A ring round the rear shaft of a vacuum pump must let a small, steady flow of oil from the bearing's pocket into the evacuated stage beside it, and keep the bearing's outer ring from creeping out. Measured from the iron end cover's inner face, which the rotor passes at 0.06 mm, the pocket is 72 mm wide for 8 mm and then 62 mm; the outer ring, open to 52 mm inside, starts at 15 mm, and a 4 mm hole brings oil in from the side at 12.5 mm. The steel shaft measures 39.98 mm and turns at 434 rpm, one bar drives the oil, about 1.4 mL/s should pass at a viscosity of 20 mPa·s, and 500 rings are needed a year.

The flow is set by a plain gap along the shaft, which has no small hole to clog. A bore that measures 40.1 mm in the fitted ring leaves 0.06 mm all round over a length of 7.8 mm: π × 40 × 0.06³ × 0.1 MPa / (12 × 2×10⁻⁸ MPa·s × 7.8) = 1,450 mm³/s.

Flow grows with the cube of the gap, so the bore must run true to the shaft. Bore and press seat are therefore turned in one chucking. The seat has 0.06 mm of interference and goes in to the pocket's step, which leaves the ring 0.2 mm behind the cover's face, clear of the rotor.

The press fit also closes the bore. Ring and cover share the interference about equally, so the bore loses about 0.03 mm. Turned to 40.1 mm, it would leave a gap of only 0.045 mm, which passes 1,450 × (0.045 / 0.06)³ = 610 mm³/s, less than half of the oil that is needed. The bore is therefore turned to 40.13 mm, which closes to 40.1 mm in the cover.

A nose of 53 to 58 mm diameter reaches to 0.2 mm from the bearing's outer ring and stops it from creeping. It would also fence off the oil, so two slots, 6 mm wide and 4 mm deep, let it through. The 2 mm space round the nose feeds them in any position.

Bronze is chosen because it can touch the turning steel shaft without seizing.

CAD program (build123d, mm):

```python
"""Throttle ring. Closes the rear bearing's pocket, and meters oil along the shaft into the low stage; z = 0 is the cover's face"""

from build123d import *

BEARING_AT = 15  # from a cover's inner face
EDGE = 1
THROTTLE_D, THROTTLE_L, THROTTLE_GAP, THROTTLE_PRESS = 72, 8, 0.065, 0.06  # the press fit takes 0.015 of the gap
THROTTLE_NOSE, THROTTLE_CLEAR = (53, 58), 0.2  # it stands clear of the cover's face and of the bearing
THROTTLE_SLOT_W, THROTTLE_SLOT = 6, 4
LOW_SHAFT_D = 40
CUT = Mode.SUBTRACT


def outline(corners):
    """A polygon; a third number rounds its corner."""
    clockwise = sum(a[0] * b[1] - a[1] * b[0] for a, b in zip(corners, corners[1:] + corners[:1])) < 0
    with BuildSketch() as sketch:
        Polygon(*[c[:2] for c in (corners[::-1] if clockwise else corners)], align=None)
        for corner in corners:
            if len(corner) == 3:
                fillet(sketch.vertices().sort_by_distance((*corner[:2], 0))[0], corner[2])
    return sketch.sketch


def oblong(u0, u1, v0, v1, r=0):
    return outline([(u, v, r) if r else (u, v) for u, v in ((u0, v0), (u1, v0), (u1, v1), (u0, v1))])


def centred(length, width, r=0):
    return oblong(-length / 2, length / 2, -width / 2, width / 2, r)


def prism(shape, z0, z1, on=Plane.XY, mode=Mode.ADD, taper=0):
    extrude(on.offset(z0) * shape, abs(z1 - z0), dir=on.z_dir * (1 if z1 > z0 else -1), taper=taper, mode=mode)


def turned(profile, on=Plane.XY, mode=Mode.ADD):
    """A profile of (radius, height) revolved about the plane's normal."""
    revolve(on * (Plane.XZ * outline(profile)), Axis(on.origin, on.z_dir), mode=mode)


r, bore, (inner, outer) = (THROTTLE_D + THROTTLE_PRESS) / 2, LOW_SHAFT_D / 2 + THROTTLE_GAP, (d / 2 for d in THROTTLE_NOSE)
face, end = THROTTLE_CLEAR, BEARING_AT - THROTTLE_CLEAR
nose = [(outer, THROTTLE_L), (outer, end), (inner, end), (inner, THROTTLE_L)]
with BuildPart() as ring:
    turned([(bore, face), (r, face), (r, THROTTLE_L - EDGE), (r - 0.4, THROTTLE_L), *nose, (bore, THROTTLE_L)])
    prism(centred(2 * r, THROTTLE_SLOT_W), end - THROTTLE_SLOT, end, mode=CUT)

result = ring.part
```
